Opposite its driven side, a robot's wrist turns on this part, and the leads of the last motor run through the middle with their plugs on. From the wrist's mid-plane outward there is a 25 × 37 × 7 ball bearing in the wrist at 36 to 43 mm, then the forearm's wall from 44.5 to 50.5 mm, with a 32.04 mm bore, a 52 mm spot face outside and four M3 threads on a 42 mm circle. A plastic liner of 19 mm outside diameter goes into the bore to protect the leads; the joint tilts ±120°, the bearing loads the part with up to 0.6 kN, and 400 are needed a year.

The bore comes first: 19 mm for the liner. Inside the 25 mm bearing that leaves a 3 mm wall. The force acts 5 mm from the forearm's wall, so 0.6 kN makes 3 Nm, and with a section modulus of about 1000 mm³ the stress is 3 MPa.

Strength would allow aluminium. I still turn it in C45, because the bearing's inner ring slides on its seat, 0.02 mm under size, and would wear a soft one. The gear on the other side fixes the wrist along the axis, so the pivot's 28 mm shoulder stands 0.4 mm clear of the bearing and cannot strain it.

A 32 mm pilot fits the forearm's bore, and a 50 mm flange, 3 mm thick, takes four M3 screws. The whole piece goes in from outside after the wrist is in place.

The model, in build123d:

```python
"""J5 pivot."""

import math
from typing import NamedTuple
from build123d import *

SLIP, END_FLOAT = 0.02, 0.4  # the second bearing of each axis slides on one ring, and stands clear of its shoulder
LEAD = 0.5  # lead-in chamfer
PITCH = {3: 0.5, 4: 0.7, 5: 0.8, 6: 1.0, 8: 1.25, 12: 1.0}
CLEARANCE = {3: 3.4, 4: 4.5, 5: 5.5, 6: 6.6, 8: 9}
COUNTERBORE = {3: 6.5, 4: 8, 5: 9.5, 6: 11, 8: 15}
DRILL_POINT = 0.3  # height of a 118 degree point, in diameters
BLADE = 3


def ring(pcd, count, first=0, about=(0, 0)):
    turns = [math.radians(first + 360 * k / count) for k in range(count)]
    return [(about[0] + pcd / 2 * math.cos(t), about[1] + pcd / 2 * math.sin(t)) for t in turns]


def both(size, about=0):
    return about - size, about + size


def on_z(z, side, points=((0, 0),)):
    """Spots (x, y) on a face that looks up or down."""
    return [Plane((x, y, z), x_dir=(1, 0, 0), z_dir=(0, 0, side)) for x, y in points]


class Holes(NamedTuple):
    """Like holes. Each spot lies at the mouth, or where the screw's head bears, and looks out of the metal."""

    spots: list
    kind: str  # drill, tap, ream or seat
    d: float
    depth: float
    blind: bool = False
    head: float = 0  # a counterbore's diameter
    over: float = 0  # how far the counterbore or seat runs on above the spot
    lead: float = 0  # chamfer or countersink at the mouth


def clear(spots, screw, depth, over=0, lead=0):
    return Holes(spots, "drill", CLEARANCE[screw], depth, head=COUNTERBORE[screw] if over else 0, over=over, lead=lead)


def pilot_hole(holes):
    """Diameter and depth of what is drilled before the tap or reamer."""
    if holes.kind == "tap":
        return round(holes.d - PITCH[holes.d], 1), holes.depth + 3 * PITCH[holes.d]
    return (round(holes.d, 1) - (0.2 if holes.d <= 13 else 0.25), holes.depth + 1) if holes.kind == "ream" else (holes.d, holes.depth)


def lathe(points):
    """The solid that a profile (r, z) sweeps about z."""
    return Solid.revolve(Face(Wire.make_polygon([(r, 0, z) for r, z in points])), 360, Axis.Z)


def cut(*patterns):
    """Takes patterns of holes out of the piece that is being built."""
    for h in patterns:
        r, top = h.d / 2, h.over or 0.01
        mouth = [(h.head / 2, top), (h.head / 2, 0), (r, 0)] if h.head else [(r + h.lead, top), (r + h.lead, 0), (r, -h.lead)] if h.lead else [(r, top)]
        floor = [(r, -h.depth), (0, -h.depth)]
        if h.blind:
            d, depth = pilot_hole(h)
            floor = [(r, -h.depth), (d / 2, -h.depth), (d / 2, -depth), (0, -depth - DRILL_POINT * d)]
        tool = lathe([(0, top), *mouth, *floor])
        add([tool.moved(spot.location) for spot in h.spots], mode=Mode.SUBTRACT)


def mark(*notches):
    for n in notches:
        add(along_z(belted((0, 0, BLADE / 2), (n.length, 0, BLADE / 2)), -n.depth, 1).moved(n.spot.location), mode=Mode.SUBTRACT)


def turn(points, mode=Mode.ADD):
    """Revolves a profile (r, z) in the piece that is being built."""
    with BuildSketch(Plane.XZ) as profile:
        Polygon(*points, align=None)
    revolve(profile.sketch, Axis.Z, mode=mode)


def stepped(start, steps, inside=False):
    """One side of a turned profile, going up from z = start: each step is (diameter, z at which it ends). Edges that lead into a fit are chamfered."""
    points, way = [], 1 if inside else -1
    for k, (d, end) in enumerate(steps):
        r, low = d / 2, steps[k - 1][1] if k else start
        proud = lambda j: not 0 <= j < len(steps) or way * (steps[j][0] - d) >= 4 * LEAD
        points += [(r + way * LEAD, low), (r, low + LEAD)] if proud(k - 1) else [(r, low)]
        points += [(r, end - LEAD), (r + way * LEAD, end)] if proud(k + 1) else [(r, end)]
    return points


class Turned(NamedTuple):
    """A piece off the lathe: its outside and its bore as steps along z."""

    start: float
    outside: list
    bore: list = ()

    def profile(self):
        end = self.outside[-1][1]
        return stepped(self.start, self.outside) + (stepped(self.start, self.bore, True) if self.bore else [(0, self.start), (0, end)])[::-1]


def belted(*circles):
    """The face inside a string round circles (u, v, radius), listed anticlockwise; a radius of 0 is a corner."""
    runs = []
    for (u0, v0, r0), (u1, v1, r1) in zip(circles, circles[1:] + circles[:1]):
        normal = math.atan2(v1 - v0, u1 - u0) - math.acos((r0 - r1) / math.hypot(u1 - u0, v1 - v0))
        way = Vector(math.cos(normal), math.sin(normal))
        runs.append((Vector(u0, v0) + way * r0, Vector(u1, v1) + way * r1))
    edges = []
    for (a, b), (c, _) in zip(runs, runs[1:] + runs[:1]):
        edges += [Edge.make_line(a, b)] + ([Edge.make_tangent_arc(b, b - a, c)] if (c - b).length > 1e-6 else [])
    return Face(Wire(edges))


def along_z(face, z0, z1):
    return Solid.extrude(face.moved(Pos(0, 0, z0)), (0, 0, z1 - z0))


FLAT = 0.5
FORE_GAP = 44.5
FORE_FLOOR = 50.5
J5_FACE_Y = 43
J5_PIVOT_RING = ring(42, 4, 45)
PIVOT_BUSH = (19, 16, 22, 1.5)  # lines the pivot: outside, bore, flange and its thickness
J5_PIVOT = Turned(J5_FACE_Y - 7, [(25 - SLIP, J5_FACE_Y + END_FLOAT), (28, FORE_GAP), (32, FORE_FLOOR), (50, FORE_FLOOR + 3)], [(PIVOT_BUSH[0], FORE_FLOOR + 3)])
J5_PIVOT_HOLES = clear(on_z(FORE_FLOOR + 3, 1, J5_PIVOT_RING), 3, 3)


def slab(x=(-999, 999), y=(-999, 999), z=(-999, 999)):
    return Solid.make_box(x[1] - x[0], y[1] - y[0], z[1] - z[0], Plane((x[0], y[0], z[0])))


def flat(d, z0, z1):
    """What is milled off a shaft for a D-bore."""
    return slab((d / 2 - FLAT, d), both(d), (z0, z1))


shape = J5_PIVOT
holes = [J5_PIVOT_HOLES]
flats = ()
notches = ()

with BuildPart() as piece:
    turn(shape.profile())
    for size in flats:
        add(flat(*size), mode=Mode.SUBTRACT)
    cut(*holes)
    mark(*notches)

result = piece.part
```
